Hand drive for a screw jack that lowers a castor under a heavy robot stand. The operator stands beside the jack and winds about 25 turns.

Datum: the point where the crank's axis crosses the jack's vertical axis; y points away from the operator.
- The gearbox has 12.1 mm bores in its two walls, with outer faces at y = ±36 mm.
- Between them a mitre gear with a 12 mm bore is driven through a 4 mm cross pin at y = −21.
- The jack asks for up to 8 Nm; hand force no more than 50 N.
- A bought ball knob, 36 mm across with an M12 thread, goes on the grip.
- Keep at least 10 mm clear of the gearbox when turning.
- Wet floors and outdoor use; 160 a year.

One 12 mm rod can be shaft, arm and grip, so nothing has to be welded or clamped. C45 bar is stiff and hard enough to run in the gearbox's bores; 8 Nm twists its weakest section, at the pin hole, with about 33 MPa.

The hand force sets the arm. A throw of 217 mm needs 8 / 0.217 = 37 N.

The shaft runs from y = 36, so both walls support it, out to y = −60. There the rod turns down, and its near side passes the gearbox with 18 mm to spare. A second bend leads into a grip that ends at y = −101. Both bends have an 18 mm radius, one and a half rod diameters, and are made on the same former.

The last 18 mm are threaded M12 for the knob. A 4 mm hole at y = −21 takes the gear's pin. Zinc plating keeps off rust, but a coat of 8 µm would bring a full 12 mm rod to 12.016 mm, and the gear's bore is 12 mm. The straight bar is therefore ground to 11.96 mm along its whole length before it is bent and plated. That leaves the gear 0.024 mm of play, and no step in the gearbox's bores.

The part in build123d (millimetres):

```python
"""Jack crank. The origin lies on the floor under the jack's column; the brief's datum is at z = 607."""

import math
from collections import namedtuple
from types import SimpleNamespace as Sizes
from build123d import *

LEAD_IN = 0.5
JACK_SHAFT = 12
PLAY = 0.04  # ground off the bar before it is bent, so that the plated shaft enters the gear
HEAD_W = 72
CRANK_Z = 607
CRANK = Sizes(out=60, throw=217, handle=41, radius=18, knob=36)
JACK_MITRE = Sizes(module=1.5, teeth=20, bore=JACK_SHAFT, front=11, back=25, hub=22, collar=16, pin=21, backlash=0.1)
CUT = Mode.SUBTRACT
DRILL_POINT = 118
Holes = namedtuple("Holes", "kind plane spots d depth through above pitch lead", defaults=(False, 0, 0, LEAD_IN))


def level(z, way=1):
    """The plane at height z that looks up, or down."""
    return Plane((0, 0, z), x_dir=(1, 0, 0), z_dir=(0, 0, way))


def joined(turns, plane):
    """A face from corners and arcs (start, middle, end), with straight lines between them."""
    edges = []
    for turn, following in zip(turns, turns[1:] + turns[:1]):
        if len(turn) == 3:
            edges.append(Edge.make_three_point_arc(*turn))
        if (Vector(turn[-1]) - Vector(following[0])).length > 1e-6:
            edges.append(Edge.make_line(turn[-1], following[0]))
    face = Face(Wire(edges))
    return plane * (face if face.normal_at().Z > 0 else -face)


def outline(corners, plane=Plane.XY):
    """A sketch through corners (u, v) or (u, v, radius)."""
    turns = []
    for before, corner, after in zip([corners[-1], *corners], corners, [*corners[1:], corners[0]]):
        tip = Vector(corner[:2])
        if len(corner) == 2 or not corner[2]:
            turns.append([tip])
            continue
        a, b = (Vector(before[:2]) - tip).normalized(), (Vector(after[:2]) - tip).normalized()
        half, r = math.acos(a.dot(b)) / 2, corner[2]
        turns.append([tip + a * (r / math.tan(half)), tip + (a + b).normalized() * (r / math.sin(half) - r), tip + b * (r / math.tan(half))])
    return joined(turns, plane)


def drilled(plane, spots, d, depth, through=True):
    return Holes("drill", plane, spots, d, depth, through)


def pilot_hole(holes):
    """Diameter and depth of the hole that is drilled before a tap or reamer."""
    if holes.kind == "tap":
        return round(holes.d - holes.pitch + 0.01, 1), holes.depth + 2 * holes.pitch
    return round(holes.d, 1) - 0.15, holes.depth + holes.through


def drill(*patterns):
    """Cuts hole patterns into the piece that is being built, against each plane's normal."""
    for holes in patterns:
        r, depth, top = holes.d / 2, holes.depth, holes.above
        section = [(0, top), (r + holes.lead, top), (r, top - holes.lead)] if holes.kind == "seat" else [(0, top), (r, top)]
        section.append((r, -depth))
        if holes.kind == "tap" and not holes.through:
            d, deeper = pilot_hole(holes)
            section += [(d / 2, -depth), (d / 2, -deeper)]
            r, depth = d / 2, deeper
        pointed = holes.kind in ("drill", "tap", "ream") and not holes.through
        section.append((0, -depth - pointed * r / math.tan(math.radians(DRILL_POINT / 2))))
        tool = Solid.revolve(outline(section, Plane.XZ), 360, Axis.Z)
        add([holes.plane.location * Pos(u, v) * tool for u, v in holes.spots], mode=CUT)


def bent_rod(d, points, radius):
    with BuildPart() as rod:
        with BuildLine() as path:
            FilletPolyline(*points, radius=radius)
        with BuildSketch(Plane(points[0], z_dir=Vector(points[1]) - Vector(points[0]))):
            Circle(d / 2)
        sweep(path=path.line)
    return rod.part


CRANK_PIN_HOLE = drilled(level(CRANK_Z + JACK_SHAFT / 2), [(0, -JACK_MITRE.pin)], 4, JACK_SHAFT)
CRANK_PATH = [(0, HEAD_W / 2, CRANK_Z), (0, -CRANK.out, CRANK_Z), (0, -CRANK.out, CRANK_Z - CRANK.throw), (0, -CRANK.out - CRANK.handle, CRANK_Z - CRANK.throw)]

with BuildPart() as crank:
    add(bent_rod(JACK_SHAFT - PLAY, CRANK_PATH, CRANK.radius))
    drill(CRANK_PIN_HOLE)

result = crank.part
```
